Each end of a servo motor's wound stator needs a piece that keeps the coils off the iron and away from the castings. That makes 10,000 a year. Measure outward from the end of the toothed iron.

The iron has twelve teeth 4 mm wide, a 31 mm bore and four 2 mm holes on a 25.8 mm radius, in line with every third tooth. Slot liners stand out 2.5 mm beside each tooth. The coils, 0.53 mm wire wound by needle, lie between 17.1 and 23.5 mm radius. They build up to 4 mm at the inner end and 5.7 mm at the outer. A plain steel ring of 54.5 mm bore surrounds the first 4 mm. An earthed casting enters it to within 1.5 mm of the iron, with a 52 mm bore that narrows to 51.5 mm at 7 mm out. The winding runs hot and at mains voltage.

Mains voltage and a hot winding call for a flame-retardant, glass-filled nylon. PA6-GF30 V0 can be moulded in one piece, with the mould parted at the face that lies on the iron.

A flat rim, 54.2 mm outside and 1 mm thick, fits the steel ring and stays 0.5 mm clear of the casting's tip. From it rises a collar 7 mm high with a 1 mm wall. It stands above the highest turns and screens them from the casting.

On each tooth lies a pad 4 mm wide and 2.5 mm high, level with the liners beside it, so the wire turns over an even edge. At the inner end of each pad a horn, 6.2 mm wide and 5 mm high, stops the 4 mm high turns from slipping toward the rotor. Four tapered pegs, 2 mm long, locate the piece while it is wound. The horns and the collar's outside have 0.6° of draft, the collar's inside 0.5°.

The part in FreeCAD (millimetres):

```python
"""Insulator. Fills the room between the liners' cuffs on one end of the teeth; horns keep the coils in, and a collar shields them from the castings."""

import math
import FreeCAD as App
import Part
from FreeCAD import Vector

SPIGOT_D = 54.5
SLOTS = 12
STATOR_BORE = 31
TOOTH_W = 4
TOOTH_NECK = 16.8
PEG_R, PEG_D, PEG_L = 25.8, 2, 2
CUFF = 2.5
INSULATOR_D, INSULATOR_T, INSULATOR_H, COLLAR_D, COLLAR_WALL, HORN_W, HORN_H = SPIGOT_D - 0.3, 1, 7, 49.2, 1, 6.2, 5


def tan(degrees):
    return math.tan(math.radians(degrees))


def polar(radius, degrees):
    return radius * math.cos(math.radians(degrees)), radius * math.sin(math.radians(degrees))


def half_section(points):
    """(diameter, z) corners of a round piece, to be revolved about Z."""
    corners = [Vector(d / 2, 0, z) for d, z in points]
    return Part.Face(Part.makePolygon(corners + corners[:1]))


def rectangle(x0, x1, width, z):
    """A wire from x0 to x1, centred on the X axis, at height z."""
    y = width / 2
    return Part.makePolygon([Vector(x0, -y, z), Vector(x1, -y, z), Vector(x1, y, z), Vector(x0, y, z), Vector(x0, -y, z)])


def around(shape):
    """Copies of a shape, one at each slot."""
    return [shape.rotated(Vector(0, 0, 0), Vector(0, 0, 1), 360 / SLOTS * k) for k in range(SLOTS)]


PEGS = [polar(PEG_R, 90 * k) for k in range(4)]

lean, tip, wall = (INSULATOR_H - INSULATOR_T) * tan(0.6), STATOR_BORE / 2 + 0.2, COLLAR_D + 2 * COLLAR_WALL

collar = half_section([(COLLAR_D, 0), (INSULATOR_D, 0), (INSULATOR_D, INSULATOR_T), (wall + 2 * lean, INSULATOR_T), (wall, INSULATOR_H), (COLLAR_D + 2 * lean, INSULATOR_H)]).revolve(Vector(0, 0, 0), Vector(0, 0, 1), 360)

spoke = Part.makeBox(COLLAR_D / 2 - tip, TOOTH_W, CUFF, Vector(tip + 0.5, -TOOTH_W / 2, 0))

draft = HORN_H * tan(0.6)
horn = Part.makeLoft([
    rectangle(tip, TOOTH_NECK, HORN_W, 0),
    rectangle(tip + draft, TOOTH_NECK - draft, HORN_W - 2 * draft, HORN_H),
], True, True)

peg_r = PEG_D / 2 - 0.1
pegs = [Part.makeCone(peg_r, peg_r - PEG_L * tan(3), PEG_L, Vector(x, y, 0), Vector(0, 0, -1)) for x, y in PEGS]

insulator = collar.multiFuse(around(spoke) + around(horn) + pegs).removeSplitter()

result = insulator
Part.show(result)
```
